This is the upper deck of a quadcopter. It closes the frame over four arm clamps and carries the user's electronics. Coordinates run from its centre, nose to -y.

The clamps lie on the diagonals at 77 mm. Each enters the deck with a boss 9.7 mm along the arm, 7.7 across and 2 mm tall, and is held by four M3 screws on 12 x 22. Full thrust on one arm is 2.25 N m at its clamp, shared with a lower deck 28 mm below.

A flight controller up to 75 x 45 mm is taped to the middle. Leads with plugs 8 x 3 mm come up ahead of it or behind it. Users bolt M3 accessories along both sides.

With this deck in place, a key must still reach screws on the lower deck: M3 at x = ±43.5 and ±68.5, y = ±13.5, and M2.5 at x = ±23 and ±37, y = ±50. Quantity: 6,000 a year.

A flat routed sheet does all of this. It is 2 mm phenolic laminate, level with the clamp bosses, and it insulates under the taped electronics.

The outline is a 144 mm square, clipped 87 mm from the centre, just outside the clamp screws. Four windows of 10 x 8 mm locate the bosses with 0.15 mm play a side.

The middle is kept free of holes over more than 80 x 50 mm, so tape has a full face to hold. Slots of 30 x 10 mm at y = ±58 let the plugs through at either end. M3 holes on a 20 mm grid at x = ±46 and ±66 take accessories, with four more at the rear and eight small 2.2 mm holes.

The key holes are 3.2 mm. A 2.5 mm hexagon key measures 2.9 mm over its corners, so it passes, and those screws can be undone with the deck in place.

The model, in build123d:

```python
"""Top plate."""

from build123d import *

SHEET = 2
M3_CLEAR = 3.2
PLATE, PLATE_CORNER, PLATE_R = 144, 87, 5  # the clipped corners lie PLATE_CORNER from the middle
CLAMP_AT = 77
CLAMP_SCREWS = (12, 22)  # along and across the arm
WINDOW, WINDOW_R = (10, 8), 1.5
TOP_SLOT, TOP_SLOT_Y = (30, 10), 58
TOP_HOLES = [(66, 20), (66, 0), (46, 20), (46, 0)]  # equipment, M3, in all four quarters
TOP_REAR_HOLES = [(23, 55.5), (37.5, 67)]
TOP_SMALL_HOLES, TOP_SMALL_D = [(22, 29), (22, -29), (10, 27), (13, -37.5)], 2.2
LEG_X = 56
LEG_SCREWS = (25, 27)
RAIL_X = 30
HANGER_Y = 50
HANGER_SCREWS = 14


def both(points):
    """The points and their mirror images across x = 0."""
    return sorted({(s * x, y) for x, y in points for s in (1, -1)})


def quarters(points):
    """The points in all four quarters."""
    return sorted({(x, s * y) for x, y in both(points) for s in (1, -1)})


def grid(pitch):
    return quarters([(pitch[0] / 2, pitch[1] / 2)])


def sides(x, y):
    return [(x, y), (x, -y)]


LEG_HOLES = both([(LEG_X + x, y) for x, y in grid(LEG_SCREWS)])
BODY_HANGERS = quarters([(RAIL_X, HANGER_Y)])
BODY_HANGER_HOLES = [(x + s * HANGER_SCREWS / 2, y) for x, y in BODY_HANGERS for s in (-1, 1)]


def centre_plate_outline():
    """What both centre plates share: clipped corners, clamp windows and clamp screw holes."""
    with BuildSketch() as outline:
        Rectangle(PLATE, PLATE)
        Rectangle(2 * PLATE_CORNER, 2 * PLATE_CORNER, rotation=45, mode=Mode.INTERSECT)
        fillet(outline.vertices(), PLATE_R)
        with PolarLocations(CLAMP_AT, 4, 45):
            RectangleRounded(*WINDOW, WINDOW_R, mode=Mode.SUBTRACT)
            with GridLocations(*CLAMP_SCREWS, 2, 2):
                Circle(M3_CLEAR / 2, mode=Mode.SUBTRACT)
    return outline.sketch


outline = centre_plate_outline()
with BuildPart() as plate:
    with BuildSketch():
        add(outline)
        with Locations(sides(0, TOP_SLOT_Y)):
            SlotOverall(*TOP_SLOT, mode=Mode.SUBTRACT)
        # equipment holes, and a way for the key to the leg and hanger screws
        with Locations(quarters(TOP_HOLES) + both(TOP_REAR_HOLES) + LEG_HOLES + BODY_HANGER_HOLES):
            Circle(M3_CLEAR / 2, mode=Mode.SUBTRACT)
        with Locations(both(TOP_SMALL_HOLES)):
            Circle(TOP_SMALL_D / 2, mode=Mode.SUBTRACT)
    extrude(amount=SHEET)

result = plate.part
```
